A ball-screw stage needs a block at its driven end to hold the screw's fixed bearing and carry the motor. Distances run outward from the frame's end face; heights and widths are from the screw axis.

- Two 17 mm bearings lie from 6 to 18 and take 320 N both ways. An M20 x 1 ring, threaded from 21.5 to 27, clamps them.
- Frame threads: M3 at (±22, +1) and (±20.5, -11.5), for 5.5 mm heads. Dowel holes for 3 mm pins: (±12, -13), 4 mm engaged.
- The block shifts up to 0.15 to align itself, yet must stay behind the bed at -16 and the fence at ±25.
- A polyurethane buffer tube, 19 outside, presses on the frame side with 1.1 kN.
- A sealing strip lies at +13.5. Its clamp is 47 wide, with M3 screws at ±19, 5 out.
- Motor: 24 mm spigot, four M3 at 25 x 18. The shaft ends at 43; the coupling needs 12.
- 1,000 a year.

Bearing seat, ring thread and motor centring must share one axis, so they are cut in a single set-up. The block is milled from 6061-T6 and anodised.

A 10 mm flange bolts to the frame. It is 49.4 wide and ends 0.3 mm above the bed, twice the alignment shift. At ±22 the upper screw heads reach 24.75, past the flange's side, so their counterbores open through it.

The boss is 32 wide and 29 long, which leaves 14 mm of shaft for the coupling. From outside come the 24 mm recess, 1.5 deep, the M20 x 1 thread and the 17 H7 seat. The seat ends at a shoulder with a 14 mm bore, which supports the outer ring and lets the screw pass.

On the frame side the buffer presses into an 18.5 mm seat, 3 deep. That leaves 3 mm of metal behind the bearing shoulder. Dowels are pressed into the block, where reaming is easy.

The part in build123d (millimetres):

```python
"""Drive block."""

from build123d import *

PITCH = {2: 0.4, 2.5: 0.45, 3: 0.5, 4: 0.7}
CLEAR = {2: 2.4, 3: 3.4, 4: 4.5}
EDGE = 0.3
REAM_STOCK, PILOT_BEYOND = 0.2, 0.55
FRAME_W = 50
AXIS_Z = 16  # height of the screw above the bed; the heights in these constants count from the bed
UPPER_SCREW, LOWER_SCREW, DOWEL = (22, 17), (20.5, 4.5), (12, 3)  # y and z in the frame's ends
PIN_D, PIN_L, DOWEL_DEEP = 3, 8, 4  # ISO 2338 m6, pressed into the blocks
RING_PITCH = 1
DECK_Z = 29.5  # top of the block, where the strip lies
FLANGE_T, FLANGE_LIFT, FLANGE_STEP = 10, 0.3, 1.5
FLANGE_W = FRAME_W - 2 * FLANGE_LIFT  # wherever a block centres itself, it stays behind the frame's base and reference edge
HEAD_SINK_D, HEAD_SINK = 6, 3.4
DRIVE_L, DRIVE_W, DRIVE_BOTTOM = 29, 32, 1.5
CENTRING_D, CENTRING_DEEP, MOTOR_HOLES, MOTOR_THREAD = 24, 1.5, (25, 18), 8  # motor face: 24 H7, 4 x M3
FIXED = (6, 17, 6)  # angular contact bearing 706
FIXED_AT, FIXED_SHOULDER = 6, 14
FIXED_END = FIXED_AT + 2 * FIXED[2]
BEARING_RING_D = 20
BEARING_RING_NOSE = 3.5
BUFFER_SEAT_D = 18.5
BUFFER_SEAT = 3
CLAMP_W = FRAME_W - 2 * FLANGE_STEP
CLAMP_SCREWS = 38
CLAMP_THREAD = 5.5
DOWN = (Align.CENTER, Align.CENTER, Align.MAX)
SIDES = (-1, 1)


def facing(point, normal):
    """A place whose z axis points along the normal."""
    return Location(Plane(point, z_dir=normal))


def mirrored(half):
    """A whole outline from its right half."""
    return [*half, *[(-u, v) for u, v in reversed(half)]]


def tap_drill_depth(size, depth):
    return depth + 1.5 * PITCH[size] + 0.1


def bore(d, depth, lead_in=0):
    """A blind hole below each current place."""
    Cylinder(d / 2, depth, align=DOWN, mode=Mode.SUBTRACT)
    if lead_in:
        Cone(d / 2, d / 2 + lead_in, lead_in, align=DOWN, mode=Mode.SUBTRACT)


def tapped(size, depth, lead_in=0):
    """A blind tapped hole below each current place, with its deeper core hole."""
    bore(size, depth, lead_in)
    bore(size - PITCH[size], tap_drill_depth(size, depth))


def reamed(d, depth, lead_in=0):
    """A blind reamed hole below each current place, with its deeper pilot."""
    bore(d, depth, lead_in)
    bore(d - REAM_STOCK, depth + PILOT_BEYOND)


def on_block(y, z):
    """A pair of places on a block's face, from their y and z on the frame."""
    return [(s * y, z - AXIS_Z) for s in SIDES]


DRIVE_FLANGE = mirrored([(FLANGE_W / 2, FLANGE_LIFT - AXIS_Z), (FLANGE_W / 2, DECK_Z - FLANGE_STEP - AXIS_Z), (CLAMP_W / 2, DECK_Z - AXIS_Z)])
DRIVE_BOSS = mirrored([(DRIVE_W / 2, DRIVE_BOTTOM - AXIS_Z), (DRIVE_W / 2, DECK_Z - AXIS_Z)])


def block(flange, boss, length):
    """Flange and boss, with the holes for screws and dowels and the buffer's seat.
    The origin lies on the screw's axis; z runs outward along it from the frame's end, y is up."""
    with BuildPart() as blank:
        for outline, height in ((flange, FLANGE_T), (boss, length)):
            with BuildSketch():
                Polygon(*outline, align=None)
            extrude(amount=height, dir=(0, 0, 1))
        chamfer(blank.edges().group_by(Axis.Z)[-1], EDGE)
        with BuildSketch(Plane.XY.offset(FLANGE_T)):
            with Locations(*on_block(*LOWER_SCREW)):
                Circle(HEAD_SINK_D / 2)
            with Locations(*on_block(UPPER_SCREW[0] + HEAD_SINK_D / 2, UPPER_SCREW[1])):  # the upper heads show through the sides
                SlotCenterToCenter(HEAD_SINK_D, HEAD_SINK_D)
        extrude(amount=-HEAD_SINK, mode=Mode.SUBTRACT)
        with Locations(*on_block(*UPPER_SCREW), *on_block(*LOWER_SCREW)):
            Hole(CLEAR[3] / 2)
        with Locations(*[facing((x, y, 0), (0, 0, -1)) for x, y in on_block(*DOWEL)]):
            reamed(PIN_D, PIN_L - DOWEL_DEEP + 0.5, EDGE)
        with Locations(facing((0, 0, 0), (0, 0, -1))):
            bore(BUFFER_SEAT_D, BUFFER_SEAT, EDGE)
        with Locations(*[facing((s * CLAMP_SCREWS / 2, DECK_Z - AXIS_Z, FLANGE_T / 2), (0, 1, 0)) for s in SIDES]):
            tapped(3, CLAMP_THREAD)
    return blank.part


blank = block(DRIVE_FLANGE, DRIVE_BOSS, DRIVE_L)
with BuildPart() as drive:
    add(blank)
    with Locations((0, 0, DRIVE_L)):
        bore(CENTRING_D, CENTRING_DEEP, EDGE)
        bore(BEARING_RING_D, DRIVE_L - FIXED_END - BEARING_RING_NOSE + 1.5 * RING_PITCH)  # M20 x 1
        bore(BEARING_RING_D - RING_PITCH, DRIVE_L - FIXED_END)
        bore(FIXED[1], DRIVE_L - FIXED_AT)  # 17 H7
        bore(FIXED_SHOULDER, DRIVE_L)
        with GridLocations(*MOTOR_HOLES, 2, 2):
            tapped(3, MOTOR_THREAD)
    with Locations((0, 0, FIXED_END)):
        bore(FIXED[1], 1, EDGE)

result = drive.part
```
